The underside of our toy beetle has an open tray with the legs' soft frame in it, and a soft foot pad under that. This part closes the tray for good, flush with the belly, and lets only the ten feet through.

Datum: x forward from the waist, z up from the belly's flat underside. The rebate is 1.1 mm deep. Its outline is a field of 22.9 × 16.1 mm centred at x −13.1, a 5.5 mm neck, and a 5.5 × 16.1 mm bar at x 7.2. The field's corners have a radius of 2.75 mm, and the bar has round ends. Two holes, 2 mm wide and 2.5 mm deep, go up from the rebate at (−17.2, 0) and (−8.4, 0). The pad's face lies at z 1.2 and must be kept from rattling. Its feet pass through on round bosses of 2.7 mm that lean 17.5°, tips to the tail, and have a 0.2 mm chamfer round their lower end. At z 0.55 they are at x −21.8, −16, −10.2, −4.4 and 7.2, y ±5.3.

The toy shakes 75 times a second. Plan for 200,000 a year.

Since the plate is glued to an ABS belly for good, it is ABS too, moulded with a straight pull and parted at the glued face. It is 1.1 mm thick, the depth of the rebate, and 0.2 mm smaller than it all round for play and glue. Two pins of 1.8 mm, 2.2 mm long, place it.

The feet lean, but the slots go straight through so that the mould can open. Each is 2.6 mm wide and lengthened by 1.1 × tan 17.5° = 0.35 mm to take the slant. The 2.7 mm bosses close them with a slight squeeze. Only a blind wedge stays open behind each boss at the top, at most 0.3 mm wide, and ahead of it at the bottom, where the boss's chamfer makes it 0.5 mm.

The pad would have 0.1 mm of free height. Eight small pips, 0.3 mm high, stand between the feet, sink 0.2 mm into the soft pad and press it up, so it can't rattle.

The model, in CadQuery:

```python
"""Belly plate."""

import math
import cadquery as cq

PITCH = 4.5  # it stands nose down on its pegs
DRAFT = 1.5
PLAY = 0.2  # in glued and loose fits: twice what a moulding strays
GRIP = 0.1  # by which a soft piece is larger than the seat that holds it until the body is shut
LEAD_IN = 0.3
KEEL = -8.2  # the flat underside
PIN = 2
PEG_X, PEG_PITCH, PEG_PLACES = -22, 5.8, (0, 1, 2, 3, 5)  # none at the waist
PEG_Y = 5.3
PEG_LEAN = 22
PAD_RAIL, PAD_CORNER = 2.9, 0.6
PEG_BOSS = 2.7  # closes the peg's slot in the belly plate
PLATE_THICK, PLATE_MARGIN = 1.1, 1.1
PLATE_PINS, PLATE_PIN_LENGTH = [(-17.2, 0), (-8.4, 0)], 2.2
PIP_D, PIP_HEIGHT = 1.4, 0.3  # they sink 0.2 into the pad, and keep pad and frame up against the belly
SLANT = math.tan(math.radians(PEG_LEAN - PITCH))  # up the pegs, for each mm of height
PLATE_TOP = KEEL + PLATE_THICK
PLATE_MIDDLE = KEEL + PLATE_THICK / 2


def peg_x(place, z):
    return PEG_X + place * PEG_PITCH + (z - KEEL) * SLANT


def rails(grow, z):
    """Plan of the pad, and grown of the frame, the tray and the plate: a field over eight pegs, a neck, a bar over the front two."""
    first, last, front = (peg_x(PEG_PLACES[k], z) for k in (0, -2, -1))
    r, c = PAD_RAIL / 2 + grow, PAD_CORNER
    return (
        cq.Workplane("XY")
        .moveTo(first - r, PEG_Y)
        .lineTo(first - r, -PEG_Y)
        .tangentArcPoint((r, -r))
        .lineTo(last, -PEG_Y - r)
        .tangentArcPoint((r, r))
        .lineTo(last + r, -r - c)
        .tangentArcPoint((c, c))
        .lineTo(front - r - c, -r)
        .tangentArcPoint((c, -c))
        .lineTo(front - r, -PEG_Y)
        .tangentArcPoint((2 * r, 0))
        .lineTo(front + r, PEG_Y)
        .tangentArcPoint((-2 * r, 0))
        .lineTo(front - r, r + c)
        .tangentArcPoint((-c, -c))
        .lineTo(last + r + c, r)
        .tangentArcPoint((-c, c))
        .lineTo(last + r, PEG_Y)
        .tangentArcPoint((-r, r))
        .lineTo(first, PEG_Y + r)
        .tangentArcPoint((-r, -r))
        .close()
    )


def make_belly_plate():
    """z = 0 is the face that lies in the belly's rebate; the other is flush with the keel"""
    between = [(peg_x(place + 0.5, PLATE_TOP), side * PEG_Y) for place in PEG_PLACES[:-2] for side in (1, -1)]
    between += [(peg_x(PEG_PLACES[-1], PLATE_TOP), side * PEG_Y / 2) for side in (1, -1)]
    plate = rails(PLATE_MARGIN, PLATE_MIDDLE).extrude(-PLATE_THICK, taper=DRAFT)
    # a slot for each slanted peg
    slot_width = PEG_BOSS - GRIP
    slots = (
        cq.Workplane("XY")
        .pushPoints([(peg_x(place, PLATE_MIDDLE), side * PEG_Y) for place in PEG_PLACES for side in (1, -1)])
        .slot2D(PLATE_THICK * SLANT + slot_width, slot_width)
        .extrude(-PLATE_THICK)
    )
    pips = cq.Workplane("XY").pushPoints(between).circle(PIP_D / 2).extrude(PIP_HEIGHT, taper=45)
    pins = (
        cq.Workplane("XY")
        .pushPoints(PLATE_PINS)
        .circle((PIN - PLAY) / 2)
        .extrude(PLATE_PIN_LENGTH)
    )
    return plate.cut(slots).union(pips).union(pins).faces(">Z").edges().chamfer(LEAD_IN)


result = make_belly_plate()
```
